- Closes the right end of a firewood shelter's rear wall, up to the sloping roof.
- Datum: shelter centreline and ground, seen from the front.
- In front: a post from 400 to 455 mm out, and rails ending at 400 mm, at heights 110 to 164, 165 to 205, 600 to 640 and 1,025 to 1,065 mm.
- Behind: a roof rafter, 18 mm behind the post's rear face. Its top edge starts at 1,798 mm on the centreline and falls at 37°; it is 95 mm deep.
- The rafter hangs on a wall plate in front of this piece, by a 10 mm dowel at 429.1 mm out, 1,407 mm up, and a 6 mm screw at 405.2 mm out, 1,425.1 mm up. The dowel carries about 120 N.
- The roof's underside passes 1,752.9 mm on the centreline, falling at 37°.
- The next board ends at 320 mm.
- Logs may push back with 200 N.
- Rain; 400 a year.

Post in front and rafter behind fix the thickness at 18 mm. The board is pine, 120 mm wide, from 328 to 448 mm out. That leaves an 8 mm air gap to its neighbour and laps the post by 48 mm, enough to screw into it.

The top is mitred at 37° and stays 1 mm below the roof, measured upright. The board is 1,390 mm long at its inner edge and 1,299 mm at the outer.

It is screwed to the rails at three heights and to the post at three others, all from behind. One more screw goes from inside into the rafter. Spreading the screws over two columns stiffens the corner against sway.

A 10.1 mm hole passes the rafter's dowel and a plain 6.5 mm hole its screw, so the rafter's load reaches the plate straight through the board. It is mitred on the saw, drilled in a jig and stained.

The part in FreeCAD (millimetres):

```python
"""Right corner board.

The origin is the middle of the board's foot, 388 mm right of the shelter's centreline and 115 mm above ground; +Y points to the shelter's rear.
"""

import FreeCAD as App
import Part
from FreeCAD import Vector
from math import cos, radians, sin, tan

WIDTH = 910
POST = 55
FOOT = 110  # ground clearance
LEVELS = (205, 640, 1065)  # tops of the floor and the two shelves
RAIL_H = 40
CLAD = 18  # thickness of slats, base boards and back boards
EASE = 2  # radius on the long edges of planed stock
PLAY = 1
POST_X = (WIDTH - POST) / 2
RAIL_Z = [z - RAIL_H / 2 for z in LEVELS]
PITCH, APEX = 37, 1798
SIN, COS, TAN = sin(radians(PITCH)), cos(radians(PITCH)), tan(radians(PITCH))
UPSTAND = 4  # rafters above the strips
STRIP_T = 12
DRAIN = 4
MEMBRANE_T = 1
SARK_T = 15
SARK_TOP = UPSTAND + STRIP_T + DRAIN + MEMBRANE_T
SOFFIT = SARK_TOP + SARK_T
SOFFIT_Z = APEX - SOFFIT / COS
EAVE_SCREW_S = 548
EAVE_DOWEL_S = 578
EAVE_DEPTH = 54
BACK_W, BACK_PITCH, CORNER_W = 100, 108, 120  # the wider corner boards lap the posts; all joints are even air gaps
BACK_X = [(k + 0.5) * BACK_PITCH for k in range(4)]
CORNER_X = BACK_X[3] + (CORNER_W - BACK_W) / 2
BACK_FOOT, BACK_APEX = FOOT + 5, SOFFIT_Z - PLAY
FRAME_SCREW = (6, 120)
CLAD_SCREW = (4, 50)
DOWEL = (10, 60)
GLUE = 0.1
END_GAP = 28
BACK_PAIR = (-25, 25)
ON_POST_Z = (300, 830, 1300)
ON_RAFTER_DEPTH = 68


def on_slope(s, depth):
    """x and z of a point of the right slope."""
    return s * COS - depth * SIN, APEX - s * SIN - depth * COS


EAVE_SCREW_X, EAVE_SCREW_Z = on_slope(EAVE_SCREW_S, EAVE_DEPTH)
EAVE_DOWEL_X, EAVE_DOWEL_Z = on_slope(EAVE_DOWEL_S, EAVE_DEPTH)
COLUMN = BACK_X[3] + BACK_PAIR[0]  # the inner of this board's two screw columns; the other is on the post
ON_FRAME = [(COLUMN, z) for z in (BACK_FOOT + END_GAP, *RAIL_Z[1:])] + [(POST_X, z) for z in ON_POST_Z]
ON_GABLE = (COLUMN, APEX - ON_RAFTER_DEPTH / COS - COLUMN * TAN)


def raked_height(x):
    return BACK_APEX - x * TAN - BACK_FOOT


# "front" is the board's rear face, outside the shelter
# "back" is the face toward the post and the logs
front = CLAD / 2
back = -CLAD / 2


def hole(x, z, diameter):
    return Part.makeCylinder(diameter / 2, 2 * CLAD, Vector(x - CORNER_X, -CLAD, z - BACK_FOOT), Vector(0, 1, 0))


def csk_hole(x, z, face):
    """Clearance hole of a cladding screw, with a 90 degree countersink in the face at y = face."""
    radius = CLAD_SCREW[0]
    sink = Part.makeCone(radius, 0, radius, Vector(x - CORNER_X, face, z - BACK_FOOT), Vector(0, -face, 0))
    return hole(x, z, CLAD_SCREW[0] + 0.5).fuse(sink)


offcut = Part.Face(Part.makePolygon([
    Vector(-CORNER_W, -CLAD, raked_height(CORNER_X - CORNER_W)),
    Vector(CORNER_W, -CLAD, raked_height(CORNER_X + CORNER_W)),
    Vector(CORNER_W, -CLAD, APEX),
    Vector(-CORNER_W, -CLAD, APEX),
    Vector(-CORNER_W, -CLAD, raked_height(CORNER_X - CORNER_W)),
])).extrude(Vector(0, 2 * CLAD, 0))

board = Part.makeBox(CORNER_W, CLAD, raked_height(0), Vector(-CORNER_W / 2, -CLAD / 2, 0))
long_edges = [e for e in board.Edges if abs(e.tangentAt(e.FirstParameter).z) > 0.9]
board = board.makeFillet(EASE, long_edges).cut(offcut)

# cladding screws into the frame
holes = [csk_hole(x, z, front) for x, z in ON_FRAME]
# eave screw and dowel
holes.append(hole(EAVE_SCREW_X, EAVE_SCREW_Z, FRAME_SCREW[0] + 0.5))
holes.append(hole(EAVE_DOWEL_X, EAVE_DOWEL_Z, DOWEL[0] + GLUE))
# cladding screw into the gable
holes.append(csk_hole(*ON_GABLE, back))

result = board.cut(holes).removeSplitter()
Part.show(result)
```
